A rotary table's clamp is switched by one valve, and this part connects that valve to the base. Take the pressure drilling in the base's end face as datum.

Three 14 mm drillings open in that face at one height: pressure at 0, clamp line 60 mm and return 170 mm in front of it. A wall 20 mm thick lies against the same face. Its opening runs from 205 mm in front to 90 mm behind, and from 25 mm below to 50 mm above.

The valve is ISO 4401 size NG6, with port B unused and a body 70 mm long; it stands upright on top. Two pressure switches, G1/4, both read the clamp line and must face away from the base, where the fitter reaches them.

Oil comes at 35 bar. The space is closed by a cover but may get damp. Quantity: 20 a year.

Three lines in a row have to reach three ports that lie close together, so I drill them in a solid block. Twenty a year suits bright C45 bar, milled on five sides, drilled and blackened.

The block is 120 x 220 x 60 mm and passes through the wall's opening. The valve's middle lies 70 mm from the base, so its 70 mm body starts at 35 mm, clear of the 20 mm wall.

Pressure and return each enter from the base, meet a 10 mm cross drilling and rise to the valve. The clamp line runs straight through to the first switch, and a branch feeds the second. It narrows from 10 to 7 mm where it passes between the valve's P and T ports: that leaves 3.4 mm of steel on each side, where 10 mm would leave 1.9. G1/4 plugs close the cross drillings.

Toward the base each line has an O-ring in a 20 mm recess. With the clamp on, pressure and clamp line push the block off with 2 x 314 mm² x 3.5 N/mm² = 2.2 kN, which four long M8 screws hold.

The model, in CadQuery:

```python
"""Manifold. Its origin is the middle of the valve's face."""

from math import radians, tan
import cadquery as cq

PITCH = {4: 0.7, 5: 0.8, 6: 1, 8: 1.25, 10: 1.5, 12: 1.75, 16: 2, 24: 3, 30: 3.5, 36: 4}  # ISO 261
CORE = {4: 3.3, 5: 4.2, 6: 5, 8: 6.8, 10: 8.5, 12: 10.2, 16: 14, 24: 21, 30: 26.5, 36: 32}
CLEAR = {4: 4.5, 5: 5.5, 6: 6.6, 8: 9, 10: 11, 12: 13.5, 16: 17.5, 24: 26, 30: 33}  # ISO 273
SINK = {4: 8, 5: 10, 6: 11, 8: 15, 10: 18, 12: 20, 16: 26, 24: 40, 30: 50}  # DIN 974
PIPE = {"G1/4": (13.16, 1.337, 11.8, 14), "G3/8": (16.66, 1.337, 15.25, 14), "G1/2": (20.96, 1.814, 19, 17)}
GROOVE = {2: (1.6, 2.8), 3: (2.4, 4.1), 4: (3.2, 5.4), 5.3: (4.3, 7.2)}  # O-ring grooves by cord: depth, width
DRILL_POINT = 140
BASE_RIGHT = 1100
OILWAY_Z = 85
PRESSURE_Y = 0
RETURN_Y = -170
CLAMP_Y = -60
MANIFOLD_L, MANIFOLD_Y, MANIFOLD_Z, MANIFOLD_WAY = 120, (-195, 25), (62, 122), 7
MANIFOLD_SCREWS, MANIFOLD_SINK = [(y, z) for y in (-140, -24) for z in (72, 110)], 16
PORT_SEAL_D, VALVE_X, BRANCH_X, SWITCHES_Y = 18, 1170, 1194, (CLAMP_Y, -105)
CROSS_WAY, CLAMP_WAY_L, BLIND_PORT_L = 10, 45, 12
VALVE_SCREWS = [(21.5, -15.5), (-19, -16.25), (-19, 16.25), (21.5, 15.5)]
VALVE_PORTS = {"P": (0, 10.4), "T": (0, -10.4), "A": (8.8, 0), "B": (-8.8, 0)}


def drill(body, places, *steps):
    """A stepped hole down from each place: (diameter, depth) from the mouth inward."""
    for d, depth in steps:
        body = body.cut(places.circle(d / 2).extrude(-depth))
    return body


def drill_point(body, places, d, depth, angle=DRILL_POINT):
    cone = cq.Solid.makeCone(d / 2, 0, d / 2 / tan(radians(angle / 2)), cq.Vector(0, 0, -depth), cq.Vector(0, 0, -1))
    return body.cut(places.eachpoint(lambda loc: cone.moved(loc), True))


def tap(body, places, d, depth):
    return drill(body, places, (d, depth), (CORE[d], depth + 3 * PITCH[d]))


def counterbore(body, places, d, through, sink):
    return drill(body, places, (SINK[d], sink), (CLEAR[d], through))


def port(body, places, size, *passage):
    d, pitch, core, depth = PIPE[size]
    return drill(body, places, (d, depth), (core, depth + round(3 * pitch)), *passage)


def make_manifold():
    """NG6 subplate, its port B blind. P, A and T lead to the base's three drillings; A also feeds both pressure switches."""
    # The side faces are laid out in the machine's coordinates
    x0, y0, z0 = -VALVE_X, -CLAMP_Y, -MANIFOLD_Z[1]
    top = cq.Workplane("XY")
    left = cq.Workplane("ZY", origin=(x0 + BASE_RIGHT, y0, z0))
    right = cq.Workplane("YZ", origin=(x0 + BASE_RIGHT + MANIFOLD_L, y0, z0))
    front = cq.Workplane("XZ", origin=(x0, y0 + MANIFOLD_Y[0], z0))
    back = cq.Workplane("ZX", origin=(x0, y0 + MANIFOLD_Y[1], z0))

    seat = (PORT_SEAL_D + 2, GROOVE[2][0])
    base_ways = [
        (left.pushPoints([(OILWAY_Z, y) for y in (PRESSURE_Y, RETURN_Y)]),
         (CROSS_WAY, VALVE_X - BASE_RIGHT + MANIFOLD_WAY)),
        (left.pushPoints([(OILWAY_Z, CLAMP_Y)]),
         (CROSS_WAY, CLAMP_WAY_L), (MANIFOLD_WAY, MANIFOLD_L / 2 + 2)),
    ]
    port_ways = [
        (front.pushPoints([(VALVE_X, OILWAY_Z)]), (CROSS_WAY, CLAMP_Y + VALVE_PORTS["T"][1] - MANIFOLD_Y[0])),
        (front.pushPoints([(BRANCH_X, OILWAY_Z)]), (CROSS_WAY, CLAMP_Y - MANIFOLD_Y[0])),
        (back.pushPoints([(OILWAY_Z, VALVE_X)]), (CROSS_WAY, MANIFOLD_Y[1] - CLAMP_Y - VALVE_PORTS["P"][1])),
        (right.pushPoints([(SWITCHES_Y[0], OILWAY_Z)]), (MANIFOLD_WAY, MANIFOLD_L / 2)),
        (right.pushPoints([(SWITCHES_Y[1], OILWAY_Z)]), (MANIFOLD_WAY, BASE_RIGHT + MANIFOLD_L - BRANCH_X)),
    ]

    body = (
        cq.Workplane("XY")
        .box(MANIFOLD_L, MANIFOLD_Y[1] - MANIFOLD_Y[0], MANIFOLD_Z[1] - MANIFOLD_Z[0], centered=False)
        .translate((x0 + BASE_RIGHT, y0 + MANIFOLD_Y[0], z0 + MANIFOLD_Z[0]))
    )
    body = drill(body, top.pushPoints([VALVE_PORTS[name] for name in "PTA"]),
                 (MANIFOLD_WAY, MANIFOLD_Z[1] - OILWAY_Z + CROSS_WAY / 2 + 1))
    body = drill(body, top.pushPoints([VALVE_PORTS["B"]]), (MANIFOLD_WAY, BLIND_PORT_L))
    for places, *steps in base_ways:
        body = drill(body, places, seat, *steps)
    body = counterbore(body, right.pushPoints(MANIFOLD_SCREWS), 8, MANIFOLD_L, MANIFOLD_SINK)
    body = tap(body, top.pushPoints(VALVE_SCREWS), 5, 10)
    for places, *steps in port_ways:
        body = port(body, places, "G1/4", *steps)
    for places, *steps in base_ways + port_ways:
        for d, depth in steps:
            body = drill_point(body, places, d, depth)
    return body


result = make_manifold()
```
